A walking aid bends the right knee with a vacuum fan beside it. This part links fan and calf. Datum: knee axis, x forward, y up the shank, z away from the leg.

- Turn on a 6 mm pin in two bushes (9.08 x 8, flange 12 x 1), between thigh faces at z 5 and 37.8.
- Carry a loose drum, bore 34.6, from z 10.8 to 37.5.
- Take the fan's end, 8 mm ahead of the radius 71° below forward: M3 screws at radii 31.3, 39.3, 58.3 and 66.3, z 26.5; pull 125 N.
- Meet the thigh's stops 36° below forward when straight, and 24° below rearward at 90° of bend, inside radius 34. The thigh fills that radius below z 0. Its pin boss, radius 10, and its cheek above the stops rise to z 5, the cheek to 10.5 beyond radius 21.8.
- Hold, on a 5 mm pad, a calf of 55 mm radius, its top leaning 3° forward, by a 25 mm belt at y -116.
- Seat a 36 x 44 sensor case at y -163, held by four 2.2 mm screws at x ±13, y -146 and -180, with its board on two more at x ±10, and lead its 2.5 mm cable, plug under 8 x 5, to the axis.
- Survive 100 N any way at y -185.
- 20 a year.

The shape joins a hub, a wall for the fan, a curved cuff and a closed cable duct, so I print it in PA12. Twenty a year would never pay for a tool.

The hub is 34 mm across, leaving 0.3 mm under the drum. It is 30 mm long, so with both flanges it has 0.8 mm of end play in the fork. Eight 6 mm holes run into it round the bush bore. Printing can leave that bore 0.2 mm out, and the bushes are only 0.08 mm over 9 mm, so in a bore printed to size they could sit loose or pinch the pin. I therefore draw the bore at 8.6 mm and have it reamed right through to 9 mm after printing. Even if it prints 0.2 mm wide, the reamer still has 0.2 mm to cut.

Over the thigh's cheek the arm can only be a web, from z 0.8 to 10.5. There 100 N on a 150 mm lever bends a section about 47 x 9.7 mm, giving 20 MPa. The web's two edges are the stop faces. Beyond the cheek a 5 mm keel deepens the arm, and the duct climbs through it to the sensor.

The cuff is 56 mm wide and 4 mm thick, with two 6 x 48 slots. A raised spine bridges the belt, so the slots don't leave the cuff weak.

CAD program (CadQuery, mm):

```python
"""Right shank fitting. It is drawn as the left one, with x rearward, and mirrored at the end, which turns x forward."""

import math
import cadquery as cq

THIGH_LEAN, SHANK_LEAN = 11, 5
SADDLE_TURN = (THIGH_LEAN - SHANK_LEAN) / 2  # each cuff's leg side is turned so far, so that the leg is straight at the stop
KNEE_RANGE = 90
FAN_SPAN = 230
FAN_R0, CELL_PITCH, CELL_ROWS = 21, 17, 3
THIN_WALL = 1.3  # stands -75 kPa without the rows of cells falling in
THICK_WALL = 3.5 * THIN_WALL
FAN_R1 = FAN_R0 + CELL_ROWS * CELL_PITCH + THICK_WALL
FAN_MID = (FAN_R0 + FAN_R1) / 2
FAN_HALF = 15
FAN_END = 8
FAN_Z = 11.5
SPLIT_Z = FAN_Z + FAN_HALF
COLLAR_D, COLLAR_H = 6, 1.6  # the clamp plate seats on these and squeezes the rubber by a fifth
FAN_SCREWS = (-17.5, -9.5, 9.5, 17.5)
PADDLE_T, PADDLE_SEAT, PADDLE_R, PADDLE_TOP = 4, 3, 71, 38
LEAD_IN = 0.4
BUSH_D, BUSH_PILOT = 9, 8.6  # the bore is printed to the second and reamed to the first
FLANGE_D = 12
FLANGE_T = 1
CHEEK_R, CHEEK_T, END_PLAY, HUB_R, HUB_L = 34, 5, 0.4, 17, 30
HUB_Z = CHEEK_T + END_PLAY + FLANGE_T
ARM_T, ARM_BEVEL_X, KEEL, KEEL_RAMP, ROOT_R = 10.5, -24, 5, 72, 4
SWING_ROOM, PIN_BOSS_R = 0.8, 10
WEB_Z, RIM_Z = SWING_ROOM, CHEEK_T + 0.7  # the shank's web runs in a sector cut out of the cheek, and the hub's rim over the rest
STRAIGHT_STOP, BENT_STOP = -150, 60  # that sector's ends are the two stop faces
CUFF_W, CUFF_T, CUFF_START, CUFF_END, CUFF_CORNER = 56, 4, 85, 185, 6
SHANK_R = 60
SLOT_X, SLOT_W, SLOT_L, BELT_Y = 20, 6, 48, 116
SPINE_W, SPINE_CROWN, SPINE_H = 28, 16, 18
NECK_END = 98
DUCT_W, DUCT_H, DUCT_RISE, LEAD_Z, LEAD_D = 8, 5, (60, 101), 11.5, 2.5  # a lead's plug passes
LOOP_H = 4
ANCHOR_R = 47
ANCHOR_RIB = 1.5
LEG_BELT_W = 25
TUNNEL_H = 4
IMU_W = 36
IMU_L = 44
IMU_SEAT = 6
IMU_CORNER = 4
IMU_Y = CUFF_END - IMU_L / 2
IMU_HOLES = [(-10, 0), (10, 0)]
IMU_POST = 2.5
IMU_SCREW_X = 13
IMU_SCREW_Y = 17
M3_CLEAR = 3.4
M3_HEAD = 6.4
TAPPING_PILOT = 1.7
TAPPING_CLEAR = 2.6
TAPPING_HEAD = 5
TIE_W = 2.5


def polar(r, angle, x=0, y=0):
    return (x + r * math.cos(math.radians(angle)), y + r * math.sin(math.radians(angle)))


def ring_sector(r0, r1, start, end, z0, z1):
    mid = (start + end) / 2
    return (
        cq.Workplane("XY", origin=(0, 0, z0))
        .moveTo(*polar(r1, start))
        .threePointArc(polar(r1, mid), polar(r1, end))
        .lineTo(*polar(r0, end))
        .threePointArc(polar(r0, mid), polar(r0, start))
        .close()
        .extrude(z1 - z0)
    )


def rod(d, z0, z1, points=((0, 0),), plane="XY"):
    """A cylinder along the plane's Z at each point."""
    return cq.Workplane(plane).workplane(offset=z0).pushPoints(list(points)).circle(d / 2).extrude(z1 - z0)


def block(x0, x1, y0, y1, z0, z1):
    return cq.Workplane("XY", origin=(x0, y0, z0)).box(x1 - x0, y1 - y0, z1 - z0, centered=False)


def prism(corners, z0, z1):
    return cq.Workplane("XY", origin=(0, 0, z0)).polyline(corners).close().extrude(z1 - z0)


def about_z(piece, angle):
    return piece.rotate((0, 0, 0), (0, 0, 1), angle)


def fan_end(side, turn=0):
    """An end face of the fan (1 the thigh's, -1 the shank's): x along the radius, z out of the rubber, origin in the split plane."""
    angle = side * FAN_SPAN / 2 + turn
    along, out = cq.Vector(*polar(1, angle), 0), cq.Vector(*polar(1, angle + side * 90), 0)
    return cq.Plane(along * FAN_MID + out * FAN_END + cq.Vector(0, 0, SPLIT_Z), along, out)


def beside_end(side, r, off, turn=0):
    """A point at radius r along an end face, and off in front of it."""
    p = fan_end(side, turn).toWorldCoords((r - FAN_MID, 0, off))
    return (p.x, p.y)


def saddle(piece, turn):
    """Puts a piece on the limb's axes on a cuff, at its belt."""
    return about_z(piece, turn).translate((0, BELT_Y, 0))


def limb(radius, turn, grow=0):
    """The limb, as the cuff's leg side follows it."""
    cylinder = cq.Workplane("XZ", origin=(0, -CUFF_END, -radius)).circle(radius + grow).extrude(-2 * CUFF_END)
    return saddle(cylinder, turn)


def imu_screws():
    return [(x * IMU_SCREW_X, IMU_Y + y * IMU_SCREW_Y) for x in (-1, 1) for y in (-1, 1)]


def cuff(radius, turn, arm_w, spine_start):
    """Curved plate with two belt slots, a spine that bridges the belt, and the IMU's seat; it runs along +Y."""
    imu_start, web = IMU_Y - IMU_L / 2, SLOT_X - SLOT_W / 2
    bridge = (
        cq.Workplane("XZ", origin=(0, -BELT_Y, 0))
        .rect(2 * web, 2 * CUFF_T)
        .extrude(-imu_start - IMU_CORNER - 1)
        .edges("|Y")
        .fillet(2)
    )
    outline = (
        block(-CUFF_W / 2, CUFF_W / 2, CUFF_START, CUFF_END, -20, 20)
        .edges("|Z")
        .fillet(CUFF_CORNER)
        # the plate flares into the arm
        .union(block(-arm_w / 2, arm_w / 2, CUFF_START - ROOT_R - 0.5, CUFF_START + ROOT_R + 0.5, -20, 20))
        .edges("|Z")
        .filter(lambda e: abs(abs(e.Center().x) - arm_w / 2) + abs(e.Center().y - CUFF_START) < 0.01)
        .fillet(ROOT_R - 0.5)
    )
    slots = (
        cq.Workplane("XY", origin=(0, 0, -20))
        .pushPoints([(-SLOT_X, 0), (SLOT_X, 0)])
        .slot2D(SLOT_L, SLOT_W, 90)
        .extrude(40)
    )
    plate = limb(radius, turn, CUFF_T).union(saddle(bridge, turn)).intersect(outline.cut(saddle(slots, turn)))

    spine = (
        cq.Workplane("XZ", origin=(0, spine_start, 0))
        .polyline([(-SPINE_W / 2, 0), (SPINE_W / 2, 0), (SPINE_W / 2, SPINE_H - 4), (SPINE_CROWN / 2, SPINE_H), (-SPINE_CROWN / 2, SPINE_H), (-SPINE_W / 2, SPINE_H - 4)])
        .close()
        .extrude(spine_start - imu_start)
        .edges("|Y")
        .filter(lambda e: e.Center().z > 1)
        .fillet(3)
    )
    seat = (
        block(-IMU_W / 2, IMU_W / 2, IMU_Y - IMU_L / 2, IMU_Y + IMU_L / 2, -CUFF_T, IMU_SEAT)
        .edges("|Z")
        .fillet(IMU_CORNER)
    )
    tunnel = (
        cq.Workplane("YZ")
        .center(0, CUFF_T + TUNNEL_H / 2)
        .rect(LEG_BELT_W + 3, TUNNEL_H)
        .extrude(SLOT_X, both=True)
        .edges("|X")
        .fillet(1.2)
    )
    posts = [(x, IMU_Y + y) for x, y in IMU_HOLES]
    return (
        plate.union(spine)
        .cut(block(-SPINE_W, SPINE_W, imu_start - 0.3, imu_start, IMU_SEAT, SPINE_H))  # room for the IMU's case
        .union(seat)
        .cut(limb(radius, turn))
        .cut(saddle(tunnel, turn))
        # An upstand fills the case's far notch
        .union(block(-2.7, 2.7, CUFF_END - 3, CUFF_END, IMU_SEAT, LEAD_Z + LEAD_D / 2))
        .union(rod(5, IMU_SEAT, IMU_SEAT + IMU_POST, posts))
        .cut(rod(TAPPING_PILOT, 2, IMU_SEAT + IMU_POST, posts))
        .cut(rod(TAPPING_CLEAR, -CUFF_T, IMU_SEAT, imu_screws()))
        .cut(rod(TAPPING_HEAD, -CUFF_T, IMU_SEAT - 3, imu_screws()))
    )


def keel(width):
    """It deepens an arm on the leg side and runs out under the cuff"""
    return (
        cq.Workplane("YZ")
        .polyline([(0, 0), (0, -KEEL), (KEEL_RAMP, -KEEL), (NECK_END, 0)])
        .close()
        .extrude(width / 2, both=True)
    )


def lead_duct():
    """Shut all round, it climbs from the leg side through the arm and runs over the belt to the IMU"""
    course = [(DUCT_RISE[0] - 1, -LOOP_H / 2), (DUCT_RISE[0], -LOOP_H / 2), (DUCT_RISE[1], LEAD_Z), (IMU_Y - IMU_L / 2, LEAD_Z)]
    floor = [(y, z - DUCT_H / 2) for y, z in course]
    roof = [(y, z + DUCT_H / 2) for y, z in reversed(course)]
    return cq.Workplane("YZ").polyline(floor + roof).close().extrude(DUCT_W / 2, both=True)


def lead_anchor():
    """A channel on the leg side; two slotted ribs in it take the lead, and a cable tie on the lead lies between them"""
    roof, bay = (DUCT_H - LOOP_H) / 2, TIE_W / 2 + 0.25

    def room(width, y0, y1):
        return block(-width / 2, width / 2, y0, y1, -KEEL - 1, roof)

    rib_start, rib_end = ANCHOR_R - bay - ANCHOR_RIB, ANCHOR_R + bay + ANCHOR_RIB
    return (
        room(DUCT_W, CHEEK_R - 2, DUCT_RISE[0] + 4)
        .cut(room(DUCT_W, rib_start, rib_end))
        .union(room(LEAD_D + 0.2, rib_start, rib_end))
        .union(room(11, ANCHOR_R - bay, ANCHOR_R + bay))
    )


def paddle(side, turn=0):
    """The wall that one end of the fan is screwed to."""
    r0 = FAN_R0 + 1
    corners = [beside_end(side, r, off, turn) for r, off in ((r0, 0), (PADDLE_R, 0), (PADDLE_R, PADDLE_T), (r0, PADDLE_T))]
    end, screws = fan_end(side, turn), [(x, 0) for x in FAN_SCREWS]
    return (
        prism(corners, ARM_T, PADDLE_TOP)
        .faces(">Z")
        .edges()
        .chamfer(0.6)
        .union(rod(COLLAR_D, -COLLAR_H, 0, screws, end))
        .cut(rod(M3_CLEAR, -COLLAR_H, PADDLE_T, screws, end))
        .cut(rod(M3_HEAD, PADDLE_SEAT, PADDLE_T, screws, end))
    )


def lead_in(d, z, way=1):
    """A chamfer at the mouth of a bore that goes in along way * Z."""
    return (
        cq.Workplane("XZ", origin=(0, 0, z))
        .polyline([(0, 0), (d / 2 + LEAD_IN, 0), (d / 2, way * LEAD_IN), (0, way * LEAD_IN)])
        .close()
        .revolve(360, (0, 0, 0), (0, 1, 0))
    )


def make_left_shank_fitting():
    turn, half, root = THIGH_LEAN - SHANK_LEAN, SPINE_W / 2, CUFF_START - ROOT_R - 2
    front, rear, stop_r = STRAIGHT_STOP + turn, BENT_STOP - KNEE_RANGE + turn, CHEEK_R - 1
    arm = [(0, 0), beside_end(-1, FAN_R0, PADDLE_T, turn), beside_end(-1, PADDLE_R, PADDLE_T, turn), (-half, -root), (-half, -CUFF_START - 1), (half, -CUFF_START - 1), (half, -HUB_R)]

    # Arm under the fan, its front corner bevelled away from the leg
    bevel = (
        cq.Workplane("XZ")
        .polyline([(ARM_BEVEL_X, 0), (ARM_BEVEL_X - ARM_T - 1, ARM_T), (ARM_BEVEL_X - ARM_T - 1, 0)])
        .close()
        .extrude(CUFF_START)
    )
    fitting = (
        prism(arm, 0, ARM_T)
        .cut(bevel)
        .union(about_z(keel(SPINE_W), 180))
        .cut(rod(2 * (CHEEK_R + SWING_ROOM), -KEEL, WEB_Z))
    )

    # Over the thigh's cheek it goes on as a deep web, which reaches in under the hub and whose two edges meet the stops
    web = prism([(0, 0), (half, -DUCT_RISE[0]), polar(stop_r, rear)], WEB_Z, ARM_T).union(
        ring_sector(PIN_BOSS_R, stop_r, front, rear, WEB_Z, ARM_T)
    )
    hub = rod(2 * HUB_R, ARM_T, HUB_Z + HUB_L).faces(">Z").edges().chamfer(0.8)
    hollows = [polar((HUB_R + FLANGE_D / 2) / 2, 45 * i) for i in range(8)]
    fitting = (
        fitting.union(web)
        .cut(rod(2 * (PIN_BOSS_R + SWING_ROOM), WEB_Z, RIM_Z))
        .union(rod(2 * FAN_R0, RIM_Z, ARM_T))
        .union(hub)
        .cut(rod(6, ARM_T + 5, HUB_Z + HUB_L, hollows))
    )

    return (
        fitting.union(paddle(-1, turn))
        .union(about_z(cuff(SHANK_R, SADDLE_TURN, SPINE_W, CUFF_START), 180))
        .cut(about_z(lead_duct(), 180))
        .cut(about_z(lead_anchor(), 180))
        .cut(rod(FLANGE_D + 0.8, RIM_Z, HUB_Z))
        .cut(rod(BUSH_PILOT, HUB_Z, HUB_Z + HUB_L))  # its lead-ins suit the reamed bore
        .cut(lead_in(BUSH_D, HUB_Z))
        .cut(lead_in(BUSH_D, HUB_Z + HUB_L, way=-1))
    )


part = make_left_shank_fitting()

result = part.mirror("YZ")
```
